The visible body of a robotic mower covers a sealed chassis and leaves room for the wheels. Positions are from the centreline, the drive axle (110 mm above the ground) and the ground. It rests on six chassis posts for 4.2 mm screws: ±92 mm, 282 ahead, 204 high; ±90, 137 ahead, 222 high; ±85, 58 behind, 222 high. The 220 mm drive wheels fill 150 to 197 mm from the centreline. A bumper slides below it, with its top at 127 mm. Below its tail sits a fixed cover, 222 mm wide, with its top at 157 mm. A 3 mm thick deck, 253 mm wide at the front and about 200 at the tail, lies flush in its top. Chassis walls rise to 235 mm at ±98. Keep within 400 mm width and 255 mm height. It bears sun, rain and hosing, but no driving or lifting loads. 60,000 a year.

Years of sun decide the material: ASA keeps its colour and toughness without paint. At this volume one large moulding with a 3 mm wall is right, and its curved surfaces make it stiff.

The foot ends at 131 mm, 4 mm above the sliding bumper. Behind the wheels it ends higher, at 160 mm at the very tail, 3 mm above the tail cover. The wheel arches have a 125 mm radius about the axle, 15 mm more than the wheel, so that grass and mud can pass.

The top has a recess for the deck, with a large opening inside it for the leads and the deck's own supports. The six screws sit in drafted wells within the recess, so the deck hides them and no hole faces the rain. The core forms the inside and the parting line runs round the foot, where it shows least. The broad rounding between hood and shoulders fades out toward the tail.

The part in build123d (millimetres):

```python
"""Shell. The nose points to -y and z = 0 is the ground; the drive axle lies at y = 147, z = 110."""

import math
from functools import cache
from build123d import *

SIDES = (1, -1)
WALL = 3  # shell and deck
DRAFT = 1.5
PASS = {2.9: 3.4, 3.5: 4.2, 4.2: 5}  # screw size: its clearance hole
AXLE_Y, AXLE_Z = 147, 110
SHELL_FOOT, BAND_TOP, BAND_FLARE = 131, 143, 0.0007
ARCH_R, FIN_TOP, FIN_R = 125, 252, 8
TAIL_TOP_Y, TAIL_FOOT = 297, (300, 160)
ARCH_END, ARCH_END_R, ARCH_TAB = (265, 151), 7, (102, 10, 225)  # the tab's x, width and foot
HOOD_X, HOOD_BOW = 125, 16  # the hood's line is given at HOOD_X; in the middle it lies HOOD_BOW further forward
HOOD = [(-272, 128), (-263, 143), (-248, 161), (-228, 179), (-204, 195), (-180, 207), (-150, 219), (-117, 230), (-83, 238), (-49, 244), (-16, 248), (18, 250.5), (60, 251.7), (110, 252), (170, 252), (230, 252)]
FLANK = [  # y; then x, z of the rail's edge, the shoulder, the crease, the cheek, the arch's lip and the foot
    (-285, 102, 160, 114, 141, 124, 115, 125, 110, 126, 105, 127, 100),
    (-260, 137, 162, 149, 140, 158, 115, 159, 110, 160, 105, 161, 100),
    (-236, 147, 175, 168, 147, 180, 116, 181, 111, 182, 106, 183, 100),
    (-212, 144, 191, 171, 159, 189, 120, 190, 115, 191, 110, 192, 102),
    (-185, 140, 204, 169, 172, 189, 135, 190, 128, 191, 121, 192, 110),
    (-156, 137, 216, 162, 194, 182, 166, 186, 152, 189, 138, 191, 118),
    (-130, 135, 226, 157, 208, 176, 187, 183, 165, 189, 141, 191, 120),
    (-100, 133, 234, 152, 221, 169, 205, 180, 177, 189, 142, 191, 120),
    (-60, 130, 242, 146, 232, 161, 220, 175, 187, 189, 146, 192, 120),
    (-16, 127, 248, 141, 240, 155, 231, 171, 195, 188, 156, 192, 120),
    (29, 124, 251, 136, 245, 148, 237, 166, 210, 186, 180, 193, 120),
    (62, 122, 252, 132, 246, 143, 240, 160, 225, 180, 212, 190, 120),
    (100, 120, 252, 129, 247, 139, 243, 155, 238, 172, 234, 184, 120),
    (147, 119, 252, 126, 247, 135, 244, 149, 243, 164, 241, 176, 120),
    (190, 118, 252, 124, 245, 132, 240, 143, 237, 156, 234, 167, 120),
    (220, 117, 252, 122, 239, 131, 229, 140, 224, 150, 220, 160, 120),
    (254, 116, 252, 120, 227, 128, 205, 135, 196, 142, 189, 149, 120),
    (280, 115, 252, 118, 218, 123, 186, 127, 175, 132, 165, 136, 120),
    (305, 114, 252, 116, 215, 118, 180, 119, 170, 120, 160, 123, 120)]
BLEND = [(0.005, 20, 0), (0.05, 20, 0), (0.1, 18, 0), (0.16, 14, 0), (0.22, 12, 0), (0.28, 11, 0), (0.34, 10, 0.2), (0.4, 9, 0.7), (0.45, 8, 1.3)]  # share of the rail's edge from the nose; half width of its blend; how far that has run out
OPENING = [(77, -217.5, 2), (77, -190, 10), (68, -170, 10), (68, 246, 20)]
SHELL_SCREWS = [(92, -135, 204), (90, 10, 222), (85, 205, 222)]  # x, y, underside of the well
DECK_LINE = [  # y, z at HOOD_X; how much lower the middle lies
    (-272, 128, 0), (-248, 161, 0), (-228, 179, 0), (-204, 195, 1), (-180, 207, 5), (-150, 219, 10), (-117, 230, 13), (-83, 238, 15), (-49, 244, 17), (-16, 248, 19), (18, 250.5, 20),
    (60, 251.7, 20), (110, 252, 19), (160, 252, 18), (200, 251.5, 15), (232, 250, 12), (256, 247, 9), (277, 239, 6), (293, 218, 4), (304, 187, 3), (313, 150, 2)]
SEAM_FRONT = [(80, -221, 200), (129, -209, 16), (119, -91, 2000), (110, 34, 2000)]
SEAM_TAIL = [(99.2, 330, 0)]
DECK_SEAT = 3.3


def tan(degrees):
    return math.tan(math.radians(degrees))


def polar(r, degrees):
    return r * math.cos(math.radians(degrees)), r * math.sin(math.radians(degrees))


def both(points):
    """The points and their mirror images across x = 0."""
    return [(s * p[0], *p[1:]) for p in points for s in SIDES]


def mirrored(half):
    """A closed outline from its +x half, which runs from the nose to the tail."""
    return [*half, *((-p[0], *p[1:]) for p in reversed(half) if p[0])]


def oblong(x0, x1, y0, y1, r=0):
    return [(x0, y0, r), (x1, y0, r), (x1, y1, r), (x0, y1, r)]


def outline_edges(corners, grow=0, z=0):
    """Lines and arcs through corners (x, y, radius), counter-clockwise, grown outward."""
    spots, turns = [Vector(c[0], c[1], z) for c in corners], []
    for k, corner in enumerate(corners):
        a, b = (spots[k] - spots[k - 1]).normalized(), (spots[(k + 1) % len(spots)] - spots[k]).normalized()
        angle = math.atan2(a.cross(b).Z, a.dot(b))
        out = Vector(a.Y + b.Y, -a.X - b.X).normalized()
        tip = spots[k] + out * (grow / math.cos(angle / 2))
        r = max(corner[2] + math.copysign(1, angle) * grow, 0.3) if len(corner) > 2 and corner[2] else 0
        leg = r * abs(math.tan(angle / 2))
        turns.append((tip - a * leg, tip - out * math.copysign(r / math.cos(angle / 2) - r, angle), tip + b * leg))
    edges = []
    for k, (start, middle, end) in enumerate(turns):
        edges.append(Edge.make_line(turns[k - 1][2], start))
        if (end - start).length > 1e-6:
            edges.append(Edge.make_three_point_arc(start, middle, end))
    return edges


def outline(corners, grow=0, z=0):
    return Wire(outline_edges(corners, grow, z))


def stepped(corners, *levels):
    """A solid through one outline at several levels (grow, z); its sides are true planes and cones."""
    rims = [outline_edges(corners, *level) for level in levels]
    faces = [Face(Wire(rims[0])), Face(Wire(rims[-1]))]
    for a, b in (pair for low, high in zip(rims, rims[1:]) for pair in zip(low, high)):
        if a.geom_type == GeomType.LINE:
            faces.append(Face(Wire.make_polygon([a @ 0, a @ 1, b @ 1, b @ 0])))
        elif abs(a.arc_center.X - b.arc_center.X) + abs(a.arc_center.Y - b.arc_center.Y) < 1e-6:
            faces.append(Face.revolve(Edge.make_line(a @ 0, b @ 0), math.degrees(a.length / a.radius), Axis(a.arc_center, (a % 0).cross(a % 0.5))))
        else:
            faces.append(Face.make_surface_from_curves(a, b))
    return Solid(Shell(faces)).fix()


def prism(corners, z0, z1, draft=0, grow=0):
    """The outline at z0, extruded to z1; it narrows by the draft on the way."""
    if not draft:
        return Solid.extrude(Face(outline(corners, grow, z0)), (0, 0, z1 - z0))
    return stepped(corners, (grow, z0), (grow - abs(z1 - z0) * tan(draft), z1))


def across(corners, x0, x1):
    """An outline in y and z, extruded along x."""
    return prism(corners, x0, x1).moved(Plane.YZ.location)


def peg(d, z0, z1, at=(0, 0), draft=0):
    """A round of diameter d at z0 that runs to z1; it narrows by the draft on the way."""
    foot, high = Plane((at[0], at[1], z0), x_dir=(1, 0, 0), z_dir=(0, 0, z1 - z0)), abs(z1 - z0)
    return Solid.make_cone(d / 2, d / 2 - high * tan(draft), high, foot) if draft else Solid.make_cylinder(d / 2, high, foot)


def rib(a, b, t, z0, z1):
    """A drafted rib from a to b, t thick at its root z0."""
    run = Vector(b[0] - a[0], b[1] - a[1])
    return prism(oblong(0, run.length, -t / 2, t / 2), z0, z1, 0.6).moved(Pos(a[0], a[1]) * Rot(0, 0, math.degrees(math.atan2(run.Y, run.X))))


def inset(points, depth):
    """An open line of points, moved to its right."""
    out = []
    for k, p in enumerate(points):
        ways = [(Vector(*b) - Vector(*a)).normalized() for a, b in zip(points[max(k - 1, 0):k + 1], points[max(k, 1):k + 2])]
        way = (ways[0] + ways[-1]).normalized()
        step = depth / way.dot(ways[0])
        out.append((p[0] + way.Y * step, p[1] - way.X * step))
    return out


def chords(points):
    run = [0]
    for a, b in zip(points, points[1:]):
        run.append(run[-1] + math.dist(a[:2], b[:2]))
    return run


def evenly(rows, count):
    """Rows at even steps of their first number, on curves that never overshoot the given ones."""
    rates = [[(v - u) / (b[0] - a[0]) for u, v in zip(a, b)] for a, b in zip(rows, rows[1:])]
    slopes = [rates[0], *([2 * p * q / (p + q) if p * q > 0 else 0 for p, q in zip(a, b)] for a, b in zip(rates, rates[1:])), rates[-1]]
    out = []
    for i in range(count):
        y = rows[0][0] + (rows[-1][0] - rows[0][0]) * i / (count - 1)
        k = max(j for j in range(len(rows) - 1) if rows[j][0] <= y + 1e-9)
        h = rows[k + 1][0] - rows[k][0]
        t = (y - rows[k][0]) / h
        out.append([(1 + 2 * t) * (1 - t) ** 2 * a + t * (1 - t) ** 2 * h * p + t * t * (3 - 2 * t) * b + t * t * (t - 1) * h * q for a, b, p, q in zip(rows[k], rows[k + 1], slopes[k], slopes[k + 1])])
    return out


def lines(*points):
    return [Edge.make_line(a, b) for a, b in zip(points, points[1:])]


def bow(a, middle, b):
    return Edge.make_bezier(a, middle * 2 - (a + b) / 2, b)


def bowed(y, share):
    """How far a point of the hood's line moves forward toward the middle; the bow fades out along the rails."""
    return HOOD_BOW * share * min(1, max(0, (60 - y) / 200))


@cache
def roof(depth=0):
    """Hood, rails, fin tips and tail."""
    wires, lean = [], (TAIL_FOOT[0] - TAIL_TOP_Y) / (FIN_TOP - TAIL_FOOT[1])
    for x in (-200, 0, 200):
        share = 1 - (x / HOOD_X) ** 2
        line = [*((y - bowed(y, share), z) for y, z in HOOD), (TAIL_TOP_Y - FIN_R, FIN_TOP)]
        top = [Vector(x, *p) for p in inset(line, depth)]
        tail = Vector(x, TAIL_TOP_Y - depth, FIN_TOP - FIN_R)
        foot = tail + Vector(0, lean, -1) * 150
        corner = Edge.make_bezier(top[-1], Vector(x, tail.Y - lean * (FIN_R - depth), top[-1].Z), tail)
        wires.append(Wire([Edge.make_spline(top, parameters=chords([*HOOD, line[-1]])), corner, *lines(tail, foot, Vector(x, top[0].Y, foot.Z), top[0])]))
    return Solid.make_loft(wires)


@cache
def flanks(depth=0):
    """Shoulders, cheeks and wheel arches."""
    rows, wires = evenly(FLANK, 31), []
    for k, row in enumerate(rows):
        before, after = rows[max(k - 1, 0)], rows[min(k + 1, len(rows) - 1)]
        given = list(zip(row[1::2], row[2::2]))
        moved = []
        for i, (p, unit) in enumerate(zip(given, inset(given, 1))):
            nx, nz = unit[0] - p[0], unit[1] - p[1]
            slope = ((after[2 * i + 1] - before[2 * i + 1]) * nx + (after[2 * i + 2] - before[2 * i + 2]) * nz) / (after[0] - before[0])
            moved.append((p[0] + nx * depth * math.hypot(1, slope), p[1] + nz * depth * math.hypot(1, slope)))
        halves = []
        for s in SIDES:
            rail, shoulder, crease, cheek, lip, foot = (Vector(s * x, row[0], z) for x, z in moved)
            over = rail + (shoulder * -4 + rail * 3 + crease) * 0.18  # the shoulder runs on past the rail's edge
            control = shoulder * 2 - (rail + crease) / 2
            halves += [Edge.make_bezier(over + (rail - control * 2 + crease) * 0.0324, control + (control - crease) * 0.18, crease), bow(crease, cheek, lip), *lines(lip, foot)]
            halves += lines(Vector(0, row[0], 330), halves[-3] @ 0)
        wires.append(Wire([*halves, *lines(halves[2] @ 1, halves[6] @ 1)]))
    return Solid.make_loft(wires)


@cache
def valley(depth=0):
    """The hollow shoulders of the deck, and all below them."""
    wires = []
    for x in (-170, 0, 170):
        share = 1 - (x / HOOD_X) ** 2
        top = [Vector(x, *p) for p in inset([(y - bowed(y, share), z - dip * share) for y, z, dip in DECK_LINE], depth + 0.3)]
        wires.append(Wire([Edge.make_spline(top, parameters=chords(DECK_LINE)), *lines(top[-1], Vector(x, top[-1].Y, 100), Vector(x, top[0].Y, 100), top[0])]))
    return Solid.make_loft(wires)


def blends(depth=0):
    """What rounds the edge between hood and shoulder: broad at the nose, running out along the rail."""
    y, x, z = FLANK[len(FLANK) // 2][:3]
    edge = min((flanks(depth) & roof(depth)).edges(), key=lambda e: e.distance_to((x, y, z)))
    skins = [min(body.faces(), key=lambda f: f.distance_to(edge @ 0.5)) for body in (roof(depth), flanks(depth))]
    wires = []
    for share, half, lift in BLEND:
        at = edge @ (share if (edge @ 0).Y < 0 else 1 - share)
        normals = [skin.normal_at(at) for skin in skins]
        out, side = (normals[0] + normals[1]).normalized(), (normals[1] - normals[0]).normalized()
        a, b = (skin.closest_points(Vertex(at + side * (s * half)))[0].project_to_plane(Plane(at, z_dir=out.cross(side))) + out * lift for skin, s in zip(skins, (-1, 1)))
        top = (a + b) / 4 + (at + out * lift) / 2
        left, right = (top + (p - q) * 0.7 + (a + b - top * 2) * 0.8 for p, q in ((a, b), (b, a)))
        wires.append(Wire([bow(left, top, right), *lines(right, right + out * 20, left + out * 20, left)]))
    blend = Solid.make_loft(wires)
    return [blend, blend.mirror(Plane.YZ)]


def well(at, floor, depth=0, d=11):
    """A drafted screw well, open upward."""
    return peg(d + 2 * depth, floor - depth, 275, at, -DRAFT)


@cache
def shell_body(depth=0):
    """The shell as a solid, with the recess for the deck."""
    with BuildPart() as body:
        add(flanks(depth))
        add(roof(depth), mode=Mode.INTERSECT)
        add(blends(depth), mode=Mode.SUBTRACT)
        add(prism(oblong(-250, 250, -350, 350), BAND_TOP, 300), mode=Mode.INTERSECT)
        waist = body.faces().sort_by(Axis.Z)[0].outer_wire()
        drop = BAND_TOP - SHELL_FOOT + depth
        flared = scale(waist, 1 + BAND_FLARE * drop, about=(0, 0, BAND_TOP), mode=Mode.PRIVATE)
        add(Solid.make_loft([waist, Wire(flared.edges()).moved(Pos(0, 0, -drop))], True))
        add(prism(mirrored(SEAM_FRONT + SEAM_TAIL), 255, 160, 1, depth + 0.3) - valley(DECK_SEAT + depth), mode=Mode.SUBTRACT)
        add([well((x, y), z + WALL, depth) & prism(oblong(-200, 200, -300, 300), 0, z + 24) for x, y, z in both(SHELL_SCREWS)], mode=Mode.SUBTRACT)
    return body.part


slope, arch, (x, wide, foot) = (TAIL_FOOT[1] - ARCH_END[1]) / (TAIL_FOOT[0] - ARCH_END[0]), polar(ARCH_R - 0.5, 28), ARCH_TAB
with BuildPart() as shell:
    add(shell_body())
    add(shell_body(WALL), mode=Mode.SUBTRACT)
    add([peg(2 * ARCH_R, s * 118, s * 220, (AXLE_Y, AXLE_Z)).moved(Plane.YZ.location) for s in SIDES], mode=Mode.SUBTRACT)
    add(across([(240, 100), (320, 100), (320, TAIL_FOOT[1] + slope * (320 - TAIL_FOOT[0])), (*ARCH_END, ARCH_END_R), (AXLE_Y + arch[0], AXLE_Z + arch[1])], -220, 220), mode=Mode.SUBTRACT)
    add([rib((s * x, AXLE_Y - wide / 2), (s * x, AXLE_Y + wide / 2), 2.4, FIN_TOP, foot) & shell_body(WALL / 2) for s in SIDES])  # tabs 2.2 mm outside the chassis walls, which stop an arch that is pushed inward
    add(prism(mirrored(OPENING), 175, 270), mode=Mode.SUBTRACT)
    add([peg(PASS[4.2], z - 1, z + 5, (x, y)) for x, y, z in both(SHELL_SCREWS)], mode=Mode.SUBTRACT)

result = shell.part
```
